A hatch in the roof of a wire cage lets the owner reach in. It is a flat grid, hinged along the back and caught only near the middle of its front. This piece is the grid's long border, front and back.

Measured from the hatch's centre line:
- Four 3 mm steel cross wires lie on top of it, at x = ±95 and ±287.
- Fixed roof wires face the hatch's ends at x = ±291.5. The hatch needs at least 2 mm of play to them.
- The nearest parallel wires of the roof and frame are 22.5 and 24.5 mm away, centre to centre.
- Worst load: an animal noses up a corner with 10 N at x = 287. Take the cross wire at 95 as the support; no lasting bend.
- It must stand damp and washing.
- 40,000 a year.

With the catch near the middle, a corner of the hatch is a cantilever, and this wire is its spine. The lever is 287 - 95 = 192 mm, so 10 N gives 1920 N mm. A 4 mm wire sees 1920/6.28 = 306 MPa, within the 355 MPa yield of S355. At 3.5 mm it would see 456 MPa and stay bent, so 4 mm it is.

Its own bending still lets the corner rise 10 x 192³/(3 x 210,000 x 12.6) = 9 mm, and more as the middle of the grid turns. A second catch would cure that better than a thicker wire.

The piece is cut straight from coil, 577 mm long. It ends flush with the outer cross wires and leaves 3 mm to the fixed roof wires at each end. The cross wires lie in their own layer on top, for resistance welding. The hatch is powder coated as a whole.

The part in FreeCAD (millimetres):

```python
"""Lid edge."""

import FreeCAD as App
import Part
from FreeCAD import Vector

RAIL = 3
BAY = 202
UPRIGHTS = [BAY * (k - 1.5) for k in range(4)]
CROSS_SHIFT = 10  # the roof's own cross wires stand this far inside the frame's uprights, to pass them when the whole roof folds back, however it has slid on its hinges
ROOF_RAIL_X = UPRIGHTS[3] - CROSS_SHIFT
LID_EDGE_D = 4
LID_END_X = ROOF_RAIL_X - 2 * RAIL

d = LID_EDGE_D

middle = Vector(0, 0, -d / 2)
right = Part.makeCylinder(d / 2, LID_END_X + RAIL / 2, middle, Vector(1, 0, 0))
left = Part.makeCylinder(d / 2, LID_END_X + RAIL / 2, middle, Vector(-1, 0, 0))

result = right.fuse(left)
Part.show(result)
```
